This pinion tells a safety encoder how far a truck's steering has turned. It meshes with the steering gear: steel, module 2.5, 108 teeth, 20 degree pressure angle, 22 mm wide, cut 0.1 mm thin at the pitch line. The two axes are 160 mm apart.

The encoder's shaft is 10 mm in diameter and has a 3 x 3 key. From the shoulder to its end the seat is 21.5 long, and an M4 screw with a 20 mm washer closes it. Encoder and pinion are fitted together from above, through a 56 mm hole.

The steering turns at up to 83 degrees a second and reverses all day. The pinion drives nothing but the encoder's own friction. This mesh must run with little or no grease. We need 120 a year.

With 160 mm between axes and module 2.5, the teeth must add up to 128, so the pinion has 20. Its tip diameter is 55, which passes the 56 mm hole.

Since it turns only an encoder, tooth strength hardly matters. Running dry against steel does, so I choose acetal, which slides well without grease and doesn't wear the steering gear. The blank is turned and the teeth are hobbed; 120 a year don't justify a mould.

The teeth are 0.1 thin, like the gear's, which leaves 0.2 of backlash. On the gear's 135 mm pitch radius that is less than 0.1 degree of steering. The pinion is 22 wide, as wide as the gear and 0.5 longer than the shaft's seat, so the washer clamps it against the shoulder. The 10 mm bore has a keyway to DIN 6885.

The model, in FreeCAD:

```python
"""Encoder pinion."""

import math
import FreeCAD as App
import Part
from FreeCAD import Vector

SIDES = (-1, 1)
MODULE = 2.5
PINION_TEETH = 20
GEAR_W = 22
BACKLASH = 0.2
ENCODER_SHAFT = 10


def involute_teeth(teeth):
    """The outline of a 20 degree spur gear with a gap on +x."""
    pitch = MODULE * teeth / 2
    base, tip, root = pitch * math.cos(math.radians(20)), pitch + MODULE, pitch - 1.25 * MODULE
    roll = lambda r: math.tan(a := math.acos(min(base / r, 1))) - a
    half = lambda r: (math.pi * MODULE - BACKLASH) / (4 * pitch) + roll(pitch) - roll(r)
    at = lambda r, a: Vector(r * math.cos(a), r * math.sin(a), 0)
    start, step, edges = max(base, root), 2 * math.pi / teeth, []
    radii = (start, (start + tip) / 2 - 0.2 * MODULE, tip)
    for k in range(teeth):
        middle = (k + 0.5) * step
        if root < base:
            edges.append(Part.makeLine(at(root, middle - half(root)), at(base, middle - half(root))))
        edges.append(Part.Arc(*[at(r, middle - half(r)) for r in radii]).toShape())
        edges.append(Part.makeLine(*[at(tip, middle + s * half(tip)) for s in SIDES]))
        edges.append(Part.Arc(*[at(r, middle + half(r)) for r in reversed(radii)]).toShape())
        if root < base:
            edges.append(Part.makeLine(at(base, middle + half(root)), at(root, middle + half(root))))
        edges.append(Part.makeLine(at(root, middle + half(root)), at(root, middle + step - half(root))))
    return Part.Face(Part.Wire(edges))


def pinion(shaft, key):
    """Bore H7, keyway to DIN 6885."""
    part = involute_teeth(PINION_TEETH).extrude(Vector(0, 0, GEAR_W))
    part = part.cut(Part.makeCylinder(shaft / 2, GEAR_W))
    return part.cut(Part.makeBox(shaft / 2 + KEYWAY_DEPTH[key], key, GEAR_W, Vector(0, -key / 2, 0)))


KEYWAY_DEPTH = {6: 2.8, 3: 1.4}


def make_encoder_pinion():
    return pinion(ENCODER_SHAFT, 3)


result = make_encoder_pinion()
Part.show(result)
```
